The aft antenna mast of a survey boat hinges between two sheet-metal cheeks. This part is the block that seats the cheeks on the aluminium plate below.

Datum: mast axis.
- From the plate rise four M5 studs at x = ±26, y = ±26, standing 22 mm above it.
- Each cheek has a flat foot 3 mm thick. Together the feet reach to x = ±36 and y = ±38.
- A lock nut 6.2 mm high goes on each stud and must engage fully.

The mast wants to stand as high as those studs allow. Somebody will grab it: reckon with 50 N sideways, 342 mm above the cheeks' seat. Sun, rain and river water. Twenty a year.

The studs set the height. Of their 22 mm the cheek takes 3 and the nut 6.2, which leaves 12.8. I make the block 12 mm thick, so 0.8 mm of thread shows past the nut.

The load is small for a flat block. 50 N at 342 mm is 17 N m. Over studs 52 mm apart that is 330 N, and under one cheek's foot it presses with about 0.2 MPa. Plastic will do, and at twenty a year it is printed, in ASA because it stands in the sun. The fill is set by the nuts, which press far harder than the mast. Tightened to 2 N m, an M5 nut pulls about 2 kN; the cheek spreads that over a circle of some 14 mm, which makes 16 MPa round the 6 mm hole. Solid ASA yields near 40 MPa, but half fill would creep there in the sun and let the joint go slack, so the block is printed solid.

The plan is 72 x 80 mm: flush with the cheeks in x and 2 mm beyond them in y, with corners of 12 mm. The four holes are 6 mm, so printing tolerance doesn't stop the block from dropping over the M5 studs. Both faces are flat, and it prints lying down without supports.

CAD program (FreeCAD, mm):

```python
"""Aft mast foot."""

import FreeCAD as App
import Part
from FreeCAD import Vector

M5_CLEAR = 5.5
CHEEK_HALF, CHEEK_REACH, CHEEK_SCREW = 38, 36, 26
AFT_FOOT_T = 12


def corners(x, y):
    return [(-x, -y), (x, -y), (-x, y), (x, y)]


def drill(shape, points, diameter):
    """Holes through the XY plane, 40 to each side."""
    return shape.cut([Part.makeCylinder(diameter / 2, 80, Vector(x, y, -40)) for x, y in points])


CHEEK_HOLES = corners(CHEEK_SCREW, CHEEK_SCREW)

width, length = 2 * CHEEK_REACH, 2 * CHEEK_HALF + 4
foot = Part.makeBox(width, length, AFT_FOOT_T, Vector(-width / 2, -length / 2, -AFT_FOOT_T))
foot = foot.makeFillet(12, [e for e in foot.Edges if e.BoundBox.ZLength > AFT_FOOT_T / 2])
foot = drill(foot, CHEEK_HOLES, M5_CLEAR + 0.5)

result = foot
Part.show(result)
```
